Each cuff of a leg exoskeleton is tightened by a part that ties its strap to the rigid shell, and we need 40 a year. The strap is 40 mm wide and folds round a 6 mm pin, 50 mm long.

On the shell is a flat seat with an M5 threaded hole for a hand knob. The knob's hub is 12 mm across, and its 25 mm star begins 8 mm up. Two rails stand 18.4 mm apart, from 2 to 10 mm behind the hole's middle. From 3.5 to 7.5 mm behind it are two saw teeth, 1 mm high at 2 mm pitch, whose square faces, at 5.5 and 7.5 mm, resist the strap. The shell ends 14 mm in front of the hole. The wearer should be able to trim the girth by 4 mm without undoing the strap. It pulls with about 460 N at each assist, and 880 N in a rare fall. On the shank cuffs it pulls up to 33° toward the leg, and so bends the part over the shell's end.

Clamping by a hand knob alone would let the strap creep, so the tongue has matching teeth underneath. With its slot taken off, about 31 mm² of tooth bears: 460 / 31 = 15 MPa, and 28 in a fall. The slot gives 4 mm of travel in 2 mm steps, and both teeth stay engaged throughout.

The tongue is 18 mm wide and 5 mm thick between the rails. Past the rails it spreads to 50 mm, then grows deeper toward two 11 mm eyes. They hold the pin 25 mm from the knob, clear of its star. The opening between the arms is 42 mm for the 40 mm strap, with 4 mm radii at their roots, where the arms bend most.

The part as a whole bends most over the shell's end. Let out by 4 mm, it holds the pin 29 - 14 = 15 mm beyond that end, and is 43 mm wide and 5 mm thick there: 460 × sin 33° × 15 / (43 × 5² / 6) = 21 MPa at each assist, and 40 in a fall. PA12 breaks near 48, so a fall leaves little to spare, and the repeated 21 MPa still needs an endurance test.

It is printed in PA12, lying flat, so that the stress from the pull along the tongue and from this bending runs along the layers and not across them.

The part in CadQuery (millimetres):

```python
"""Strap loop. Slides on the shell's front wing to set the cuff's girth, and is clamped on its teeth by the knob."""

import cadquery as cq

CLEARANCE_HOLE = {3: 3.4, 4: 4.5, 5: 5.5}
SHELL_W = 50
PIN_D = 6
PIN_PLAY = 0.2
PIN_LUG_D = 11
STRAP_SLOT = (42, 3.5)
KNOB_FROM_END = 14
RAIL_SPAN = (-10, -2)
LOOP_T, LOOP_TONGUE, LOOP_BACK, LOOP_BAR, LOOP_YOKE, LOOP_TRAVEL = 5, 18, 13, 25, 5.5, 4
LOOP_ROOT_R, LOOP_SCALLOP = 4, (40, 2.5)  # at the root of each arm, and the radius and depth of a hollow in the edge between them
TEETH, TOOTH_PITCH, TOOTH_H, TOOTH_AT = 2, 2, 1, -3.5  # both keep the loop from sliding over all its travel


def teeth(count):
    """Saw teeth across a strap loop's tongue, from the knob toward the tongue's end. Their square faces take the strap's pull."""
    zigzag = [(TOOTH_AT - TOOTH_PITCH * k, z) for k in range(count + 1) for z in (TOOTH_H, 0)][1:-1]
    outline = [*zigzag, (zigzag[-1][0], -0.5), (zigzag[0][0], -0.5)]
    return cq.Workplane("YZ").polyline(outline).close().extrude(LOOP_TONGUE / 2, both=True)


def pin_lugs(root, depth):
    """Two eyes for a strap pin that lies along X, each on an arm that runs to y = root and is there as deep as this."""
    eyes = cq.Workplane("YZ")
    width = (SHELL_W - STRAP_SLOT[0]) / 2
    arm = [(0, PIN_LUG_D / 2), (0, -PIN_LUG_D / 2), (root, depth[0]), (root, depth[1])]
    for x in (-SHELL_W / 2, STRAP_SLOT[0] / 2):
        eye = (
            cq.Workplane("YZ", origin=(x, 0, 0))
            .circle(PIN_LUG_D / 2).extrude(width)
            .polyline(arm).close().extrude(width)
        )
        eyes = eyes.add(eye)
    return eyes.combine()


neck, shoulder = RAIL_SPAN[1] + 1, LOOP_BAR - STRAP_SLOT[1] - PIN_D / 2 - LOOP_YOKE
low, high, edge = (LOOP_T - PIN_LUG_D) / 2, (LOOP_T + PIN_LUG_D) / 2, KNOB_FROM_END + 1

plan = [
    (-LOOP_TONGUE / 2, -LOOP_BACK), (LOOP_TONGUE / 2, -LOOP_BACK), (LOOP_TONGUE / 2, neck), (SHELL_W / 2, shoulder), (SHELL_W / 2, LOOP_BAR),
    (-SHELL_W / 2, LOOP_BAR), (-SHELL_W / 2, shoulder), (-LOOP_TONGUE / 2, neck),
]
strap_gap = (
    cq.Workplane("XY", origin=(0, LOOP_BAR, low))
    .rect(STRAP_SLOT[0], 2 * STRAP_SLOT[1] + PIN_D)
    .extrude(PIN_LUG_D)
    .edges("|Z").fillet(LOOP_ROOT_R)
)
scallop = (
    cq.Workplane("XY", origin=(0, shoulder + LOOP_YOKE - LOOP_SCALLOP[1] + LOOP_SCALLOP[0], low))
    .circle(LOOP_SCALLOP[0])
    .extrude(PIN_LUG_D)
)
travel_slot = (
    cq.Workplane("XY", origin=(0, -LOOP_TRAVEL / 2, low))
    .slot2D(LOOP_TRAVEL + CLEARANCE_HOLE[5], CLEARANCE_HOLE[5], 90)
    .extrude(PIN_LUG_D)
)
# flat between wing and knob, and deeper toward the eyes
side = (
    cq.Workplane("YZ")
    .polyline([(-LOOP_BACK, 0), (edge, 0), (LOOP_BAR, low), (LOOP_BAR, high), (LOOP_BAR - PIN_D / 2, high), (shoulder, LOOP_T), (-LOOP_BACK, LOOP_T)])
    .close()
    .extrude(SHELL_W, both=True)
)
pin_hole = (
    cq.Workplane("YZ", origin=(0, LOOP_BAR, LOOP_T / 2))
    .circle((PIN_D + PIN_PLAY) / 2)
    .extrude(SHELL_W / 2, both=True)
)

loop = (
    cq.Workplane("XY", origin=(0, 0, low))
    .polyline(plan).close()
    .extrude(PIN_LUG_D)
    .edges("|Z").edges("not >Y").fillet(3)
    .cut(strap_gap)
    .cut(scallop)
    .cut(travel_slot)
    .intersect(side)
    .cut(teeth(TEETH + LOOP_TRAVEL // TOOTH_PITCH))
    .union(pin_lugs(edge - LOOP_BAR, (-LOOP_T / 2, LOOP_T / 2)).translate((0, LOOP_BAR, LOOP_T / 2)))
    .cut(pin_hole)
)

result = loop
```
